Design the fast shaft of a 25:1 worm gearbox. Zero is the point above the wheel's axis; plus is towards the motor.

- Wheel: bronze, 50 teeth, axis 63 mm away, cut for a right-hand two-start thread of module 2, 20 degree flanks and 26 mm pitch diameter. Backlash 0.16 mm.
- Fixed bearing 25 x 62 x 17 at -61 to -44, held both ways; outside it a 0.5 mm shim, a 2 mm spacer and a 1.2 mm circlip. The end cap leaves room to -69.
- Floating bearing 35 x 62 x 14 at 45 to 59.
- Lip seal for a 35 mm shaft at 60.5 to 67.5.
- Coupling sleeve: 32 internal teeth of module 1 from 81 to 93, sliding; its 24.6 mm nose reaches in to 75 and must guide it on unseen.
- The shaft enters through a 62 mm bore and passes over the wheel, already in place, with its axis raised 5.7 mm. The fill port's boss ends 22 mm above the bore's axis.
- At the peak: thrust 2.6 kN, separating force 0.96 kN, side force 0.52 kN, torque 6.7 Nm.
- 1,400 rpm both ways in oil, 10,000 hours; 30,000 a year.

Hard flanks must slide on bronze for 10,000 hours. I turn and thread the shaft to size from tempered, stress-relieved 31CrMoV9 and then nitride it. That needs no quench, so the thread needs polishing but no grinding. Only the journals and the seal track are ground.

Module 2 on 26 mm gives a tip of 30 and a root of 21 mm. Between bearings 104.5 mm apart, the 1.09 kN across the shaft bends that root by about 0.013 mm. The thread is 36 mm long and runs out into 20.5 mm necks.

Thrust towards the motor goes through the circlip in a 23.9 mm groove: 2,600 N on 43 mm² is 60 MPa. The other way it goes through a 32 mm collar. The largest collar, 41 mm, passes the bore easily. The 32 mm collar must also pass over the wheel: raised 5.7 mm, its top is 21.7 mm above the bore's axis, 0.3 mm under the fill port's boss, so it can't be made larger.

The seal track is 34.9 mm, so the 35 mm bearing slides over it freely. The motor end has a 25 mm bore, 35 mm deep, whose mouth guides the sleeve's nose. The coupling teeth have 0.25 mm of play and pointed ends, so they find their gaps.

The model, in CadQuery:

```python
"""Worm."""

import math
import cadquery as cq

B6305 = (25, 62, 17, 36.8)
B6007 = (35, 62, 14, 43.6)
IN_SEAL = (35, 62, 7)
TIGHT = 0.015  # m5 journals
TRACK_EASE = 0.1  # seal tracks lie this far under size (h11), so the bearings pass over them freely
SHIM = 0.5
FIXED_IN = -44
FLOAT_IN = 45
FIXED_OUT = FIXED_IN - B6305[2]
SHAFT_CLIP = (23.9, 1.2, 1.3)
SPACER = (25.2, 35, 2)
MODULE = 2
STARTS = 2
FLANK = 20
BACKLASH = 0.16
WORM_R = 13  # pitch radius
WORM_TIP, WORM_ROOT = WORM_R + MODULE, WORM_R - 1.25 * MODULE
LEAD_ANGLE = math.degrees(math.asin(MODULE * STARTS / (2 * WORM_R)))
AXIAL_MODULE = MODULE / math.cos(math.radians(LEAD_ANGLE))
AXIAL_FLANK = math.degrees(math.atan(math.tan(math.radians(FLANK)) * AXIAL_MODULE / MODULE))
LEAD = math.pi * AXIAL_MODULE * STARTS
THREAD_HALF, NECK_END, WORM_START, HOLLOW_D, HOLLOW_DEPTH, CENTRE_DEPTH = 18, 32, -67, 25, 35, 4
FIXED_COLLAR, FLOAT_COLLAR, TRACK_END, TRACK_LEAD = 32, 41, 72, 3
SPLINE_M, SPLINE_Z, SPLINE_PLAY, SPLINE_FROM, WORM_END = 1, 32, 0.25, 81, 93
POINT_W, POINT_ANGLE = 2.9, 30  # the vee between the ends of two coupling teeth
WORM_POINTS = (15.4, 18)
SHAFT_GROOVE = FIXED_OUT - SHIM - SPACER[2] - SHAFT_CLIP[1]
GROOVE_ROOT = math.pi * AXIAL_MODULE / 2 + BACKLASH - 2 * (WORM_R - WORM_ROOT) * math.tan(math.radians(AXIAL_FLANK))


def lean(depth, angle):
    return depth * math.tan(math.radians(angle))


def polar(r, angle):
    return r * math.cos(math.radians(angle)), r * math.sin(math.radians(angle))


def turned(profile):
    """A body of revolution about Z, from (radius, z) corners."""
    return cq.Workplane("XZ").polyline(profile).close().revolve(360, (0, 0, 0), (0, 1, 0))


def tooth_gap(module, teeth, angle, play, root, outside):
    """The gap between two involute teeth, centred on +X and widened by play, between two radii."""
    pitch = module * teeth / 2
    base = pitch * math.cos(math.radians(angle))

    def involute(r):
        pressure = math.acos(min(base / r, 1))
        return math.tan(pressure) - pressure

    flank = [polar(r, math.degrees((math.pi * module / 2 + play) / (2 * pitch) + involute(r) - involute(pitch))) for r in (root, pitch, outside)]
    other = [(x, -y) for x, y in flank]
    return (
        cq.Workplane("XY")
        .moveTo(*other[0])
        .threePointArc(other[1], other[2])
        .lineTo(*flank[2])
        .threePointArc(flank[1], flank[0])
        .close()
    )


def spline_gap(play):
    return tooth_gap(SPLINE_M, SPLINE_Z, FLANK, play, SPLINE_M * (SPLINE_Z / 2 - 1.25), SPLINE_M * (SPLINE_Z / 2 + 1.35))


def around(tool):
    """One copy of a tool for each gap of the coupling teeth."""
    return cq.Compound.makeCompound(
        [tool.val().rotate(cq.Vector(0, 0, 0), cq.Vector(0, 0, 1), k * 360 / SPLINE_Z) for k in range(SPLINE_Z)]
    )


def tooth_points(inner, outer):
    """The vees that point the ends of the coupling teeth, going down from z = 0, so that they find their gaps unseen."""
    return (
        cq.Workplane("XY")
        .center((inner + outer) / 2, 0)
        .slot2D(outer - inner + POINT_W, POINT_W)
        .extrude(-2 * SPLINE_M, taper=POINT_ANGLE)
    )


def undercut(r, shoulder, way):
    """The grinding relief at the foot of a journal, DIN 509 E"""
    return [(r - 0.3, shoulder), (r - 0.3, shoulder + way * 1.4), (r, shoulder + way * 2.5)]


def worm_profile():
    """The worm's outline from the cap end: fixed journal, thread, floating journal, seal track and toothed end."""
    small, large, neck, tips = (B6305[0] + TIGHT) / 2, (B6007[0] + TIGHT) / 2, WORM_ROOT - 0.25, SPLINE_M * (SPLINE_Z + 2) / 2
    relief, track, journal_end = tips - 2.5 * SPLINE_M, (IN_SEAL[0] - TRACK_EASE) / 2, FLOAT_IN + B6007[2]
    return [(small - 0.5, WORM_START), (small, WORM_START + 0.5), *undercut(small, FIXED_IN, -1)[::-1], (FIXED_COLLAR / 2, FIXED_IN), (FIXED_COLLAR / 2, FIXED_IN + 3),
            (neck, -NECK_END), (neck, -THREAD_HALF - 5.5), (WORM_TIP, -THREAD_HALF), (WORM_TIP, THREAD_HALF), (neck, THREAD_HALF + 5.5), (neck, NECK_END + 4),
            (FLOAT_COLLAR / 2, FLOAT_IN - 2), (FLOAT_COLLAR / 2, FLOAT_IN), *undercut(large, FLOAT_IN, 1), (large, journal_end), (track, journal_end + 0.5),
            (track, TRACK_END - TRACK_LEAD), (relief + 1, TRACK_END), (relief, TRACK_END + 1), (relief, SPLINE_FROM), (tips, SPLINE_FROM), (tips, WORM_END - 0.5), (tips - 0.5, WORM_END)]


def washer(bore, outside, thick):
    return turned([(bore / 2, 0), (outside / 2, 0), (outside / 2, thick), (bore / 2, thick)])


floor = WORM_END - HOLLOW_DEPTH
wide = GROOVE_ROOT / 2 + lean(WORM_TIP + 0.5 - WORM_ROOT, AXIAL_FLANK)
groove = (
    cq.Workplane("XZ")
    .polyline([(WORM_ROOT, -GROOVE_ROOT / 2), (WORM_TIP + 0.5, -wide), (WORM_TIP + 0.5, wide), (WORM_ROOT, GROOVE_ROOT / 2)])
    .close()
    .sweep(cq.Workplane(obj=cq.Wire.makeHelix(LEAD, LEAD, WORM_R)), isFrenet=True)
)

worm = turned([(0, WORM_START + CENTRE_DEPTH), (lean(CENTRE_DEPTH, 30), WORM_START), *worm_profile(),
               (HOLLOW_D / 2 + lean(1, 30), WORM_END), (HOLLOW_D / 2, WORM_END - 1), (HOLLOW_D / 2, floor), (0, floor - lean(HOLLOW_D / 2, 20))])
worm = worm.cut(washer(SHAFT_CLIP[0], 30, SHAFT_CLIP[2]).translate((0, 0, SHAFT_GROOVE)))
for start in range(STARTS):
    for turn in range(-2, 2):
        worm = worm.cut(groove.rotate((0, 0, 0), (0, 0, 1), start * 360 / STARTS).translate((0, 0, turn * LEAD)))
worm = worm.cut(around(spline_gap(SPLINE_PLAY).extrude(WORM_END - SPLINE_FROM).translate((0, 0, SPLINE_FROM))))
worm = worm.cut(around(tooth_points(*WORM_POINTS).translate((0, 0, WORM_END))))

result = worm
```
